A two-legged walking toy must be able to stand on either foot. Its weight, up to 2 N, acts at the figure's middle, while each foot's frame ends 27 mm to the side. Design the sole member that reaches inward. Each foot has two, front and rear, and one design must fit all four places: 400,000 a year.

It plugs by hand into a square socket, 3.58 mm wide and 4.9 mm deep with corners of 0.4 mm radius. The socket's mouth is 27 mm from the middle, and its axis runs sideways 4.5 mm above the floor.

The feet pass each other at every step. The raised sole is then at least 7.5 mm above the standing one, unloaded; play and give can use up nearly all the clearance. The opposite foot's frame starts 27 mm beyond the middle and carries the same member. The legs' side play is less than 4 mm.

To hold the figure on one foot, the bar has to pass the middle. At 46.5 mm it ends 19.5 mm beyond it, and still about 4 mm short of the upright root of the other foot's bar.

It is 7 mm wide and only 2.8 mm thick, so the raised bar clears the standing one by 4.7 mm when unloaded. Because that gap can close, both long edges are bevelled underneath, 1.8 mm wide and 1.3 mm high, and one bar rides over the other instead of catching.

With 1 N at the tip, ABS sees about 7 MPa in the grooved section near the root. The tip gives about 1.6 mm, which I accept for the low height.

A 3.6 mm square peg stops it turning, and its corners bite into the socket's round ones. A flange 8.8 mm wide seats on the foot's frame. The bar is symmetrical about its length, so one moulding fits left, right, front and rear.

CAD program (build123d, mm):

```python
"""Foot bar. The origin is on the peg's axis at the socket's mouth, 27 mm from the figure's middle and 4.5 mm above the floor; X points into the socket and Z up."""

import math
from functools import cache
from build123d import *

DRAFT = 1
LONG_DRAFT = 0.6  # on the flange
LEAD_IN = 0.35
SQUARE = 3.6
SQUARE_L = 4.5
FOOT_Z = 4.5
BAR_L, BAR_W, BAR_T, FLANGE_T = 46.5, 7, 2.8, 2.4  # the bar ends 4 mm short of the upright root of the other foot's bar, for the play of the legs
BAR_BEVEL = (1.8, 1.3)  # width and height of the ramps under a bar's long edges, on which it rides over the other foot's bar as the standing leg gives


def polar(radius, angle, centre=(0, 0)):
    return (centre[0] + radius * math.cos(math.radians(angle)), centre[1] + radius * math.sin(math.radians(angle)))


def turned(point, angle, centre=(0, 0)):
    """A point given in a frame that lies at centre and is turned by angle."""
    return polar(point[1], angle + 90, polar(point[0], angle, centre))


def outline(*corners):
    """A closed outline through (x, y), or (x, y, radius) where the corner is rounded."""
    area = sum(a[0] * b[1] - a[1] * b[0] for a, b in zip(corners, corners[1:] + corners[:1]))
    with BuildSketch() as sketch:
        Polygon(*[c[:2] for c in corners][:: 1 if area > 0 else -1], align=None)
        for x, y, *radius in corners:
            if radius:
                fillet(sketch.vertices().sort_by_distance((x, y))[0], radius[0])
    return sketch.face()


def panel(width, height, at=(0, 0), radius=0, turn=0):
    corners = [turned((a * width / 2, b * height / 2), turn, at) for a, b in ((1, 1), (-1, 1), (-1, -1), (1, -1))]
    return outline(*[(*c, radius) if radius else c for c in corners])


def drafted(sketch, start, end, taper=DRAFT, edge=0, bevel=0):
    """The sketch extruded from Z = start to end, narrowing as it goes; its far edge may be rounded or bevelled."""
    way = 1 if end > start else -1
    with BuildPart() as part:
        extrude(Pos(0, 0, start) * sketch, abs(end - start), dir=(0, 0, way))
        if taper:
            draft(part.faces().sort_by(Axis.Z)[1:-1], Plane((0, 0, start), z_dir=(0, 0, way)), taper)
        far = part.faces().sort_by(Axis.Z)[-(way > 0)].edges()
        if edge:
            fillet(far, edge)
        if bevel:
            chamfer(far, bevel)
    return part.solid()


def pad(sketch, start, end, **finish):
    add(drafted(sketch, start, end, **finish))


def pocket(sketch, mouth, floor, **finish):
    add(drafted(sketch, mouth, floor, **finish), mode=Mode.SUBTRACT)


def two_sided(sketch, low, high, **finish):
    """A body that is widest on the parting plane."""
    return drafted(sketch, 0, high, **finish) + drafted(sketch, 0, low, **finish)


def across(*corners, along=Plane.XZ, reach=100):
    """A side view, extruded right across the piece."""
    with BuildPart() as part:
        extrude(along * outline(*corners), reach, both=True)
    return part.solid()


def foot_flange(top):
    """The round-topped flange and square peg; the peg points along X from the origin."""
    with BuildPart() as part:
        add(two_sided(panel(FLANGE_T, 8.8, (-FLANGE_T / 2, 0)), -FOOT_Z, top + 0.2, taper=LONG_DRAFT) & across((-4.6, -9), (4.6, -9), (4.3, top, 3.2), (-4.3, top, 3.2), along=Plane.YZ))
        add(Rot(0, 90, 0) * drafted(panel(SQUARE, SQUARE), -0.5, SQUARE_L, taper=0, bevel=LEAD_IN))
    return part.solid()


BAR_EDGE = BAR_BEVEL[1] - FOOT_Z  # the level at which a bar is widest


@cache
def make_foot_bar():
    top, flat = BAR_T - FOOT_Z, BAR_W / 2 - BAR_BEVEL[0]
    with BuildPart() as part:
        add(foot_flange(7.2))
        sole = outline((-1, BAR_W / 2), (5 - BAR_L, BAR_W / 2), (-BAR_L, 1.2, 1), (-BAR_L, -1.2, 1), (5 - BAR_L, -BAR_W / 2), (-1, -BAR_W / 2))
        add(drafted(sole, BAR_EDGE, top, edge=0.5) & across((1, -9), (1, 0), (9 - BAR_L, 0), (-BAR_L - 1, top - 1.6), (-BAR_L - 1, -9)))
        add(drafted(sole, BAR_EDGE, -FOOT_Z) & across((-BAR_W / 2, BAR_EDGE), (-flat, -FOOT_Z), (flat, -FOOT_Z), (BAR_W / 2, BAR_EDGE), along=Plane.YZ))
        pad(panel(1.8, 2.4, (-FLANGE_T, 0)), top, 6, taper=3)
        for x in (-10.5, -22, -33.5):
            pocket(panel(9.6, 2.4, (x, 0), 0.8), top, top - 1.2)
    return part.part


result = make_foot_bar()
```
